A removable steel door closes the side of a sweeper's broom chamber, and three of these tabs, which stay on the door, hold it in its opening. Door and wall are both 4 mm thick and lie flush, with a 0.6 mm gap between them; an M6 nut sits in the wall 30 mm from the edge of the opening, and a hand knob with a 13 mm shoulder screws into it through the tab. Each tab must stand a 100 N pull on the door's edge, among wet grit and bare hands, and 900 are needed a year.

The tab has to bridge from the knob to the door, and the two surfaces are flush, so a flat plate will do. It is laser cut from 3 mm S235, which welds to the steel door.

The hole is 6.6 mm, for an M6 thread. It lies 14 mm from the near end and 15 mm from each side, so the 13 mm shoulder bears fully on the plate. From the hole the tab runs 48 mm toward the door, whose edge is 30.6 mm away. That leaves 17 mm of lap to weld.

A 100 N pull at the door's edge bends the plate most across the hole, where 30 − 6.6 = 23.4 mm of its width is left. The section modulus there is 23.4 × 3² / 6 = 35.1 mm³, and the stress 100 × 30.6 / 35.1 = 87 MPa, well below yield at 235 MPa.

Corners have a 6 mm radius and the blank is tumbled, because people reach past it with bare hands.

The part in CadQuery (millimetres):

```python
"""Door tab."""

import cadquery as cq

SHEET = 3

tab = (
    cq.Workplane("YZ")
    .moveTo((-14 + 48) / 2, 0)
    .rect(48 + 14, 15 + 15)
    .extrude(SHEET)
    .edges("|X")
    .fillet(6)
    .faces(">X")
    .workplane(origin=(0, 0, 0))
    .hole(6.6)
)

result = tab
```
